Job: hold up the left end of a cross-beam that carries a moving glue head. Datum is the top of the frame's upper side rail, on which this part stands. The rear corner post's inner face lies against its outer side, up to 65 mm above the datum, and both are there to be welded to.

A cap plate for the beam goes on top, with its underside 567 mm up. The beam's centre is at 623 mm. There the head's acceleration pushes sideways with 30 N, and its overhang pulls forward with about 15 N m. Treated as a cantilever from the post's top, the part may give 0.1 mm sideways. A loading table passes 60 mm inboard of the post's inner face. 200 a year.

Stiffness decides, since the loads are small. I use 40 x 80 x 3 mm rectangular steel tube, sawn to 567 mm.

The 40 mm side lies across the machine and leaves 20 mm to the passing table. In that weaker direction the second moment is about 178,000 mm⁴. From the top of the post to the beam's centre is 558 mm, so 30 N bends it about 0.05 mm, inside the 0.1 mm allowed. The 80 mm side lies front to back, where the overhanging head pulls; there the tube is three times as stiff.

Steel welds straight to post, rail and cap, so the tube has no holes, only two square cuts. Its 3 mm wall also takes the weld of the cap plate. It is coated with the frame.

CAD program (build123d, mm):

```python
"""Column left."""

from build123d import *

def pm(half, middle=0):
    """The two values that lie half to each side of middle."""
    return (middle - half, middle + half)


SHIM = 1
TUBE, TUBE_WALL, TUBE_R = 45, 2, 3
CROSS_Z = 783 - SHIM
COLUMN_W = 40
COLUMN_D = 80
COLUMN_WALL = 3
COLUMN_R = 5
COLUMN_TOP = 1350 - SHIM
CUT = Mode.SUBTRACT
WAYS = {"+x": (1, 0, 0), "-x": (-1, 0, 0), "+y": (0, 1, 0), "-y": (0, -1, 0), "+z": (0, 0, 1), "-z": (0, 0, -1)}


def rounded(a, b, radius):
    with BuildSketch() as sketch:
        with Locations((sum(a) / 2, sum(b) / 2)):
            RectangleRounded(abs(a[1] - a[0]), abs(b[1] - b[0]), radius)
    return sketch.sketch


def prism(axis, span, sketch, mode=Mode.ADD):
    """Extrudes a sketch, drawn in the two other coordinates, over span along an axis."""
    low = min(span)
    plane = {"x": Plane.YZ.offset(low), "y": Plane.XZ.offset(-low), "z": Plane.XY.offset(low)}[axis]
    extrude(plane * sketch, amount=max(span) - low, dir=WAYS["+" + axis], mode=mode)


def tube(axis, span, w=TUBE, h=TUBE, wall=TUBE_WALL, radius=TUBE_R):
    prism(axis, span, rounded(pm(w / 2), pm(h / 2), radius))
    prism(axis, span, rounded(pm(w / 2 - wall), pm(h / 2 - wall), radius - wall), CUT)


with BuildPart() as column:
    tube("z", (0, COLUMN_TOP - CROSS_Z), COLUMN_W, COLUMN_D, COLUMN_WALL, COLUMN_R)

result = column.part
```
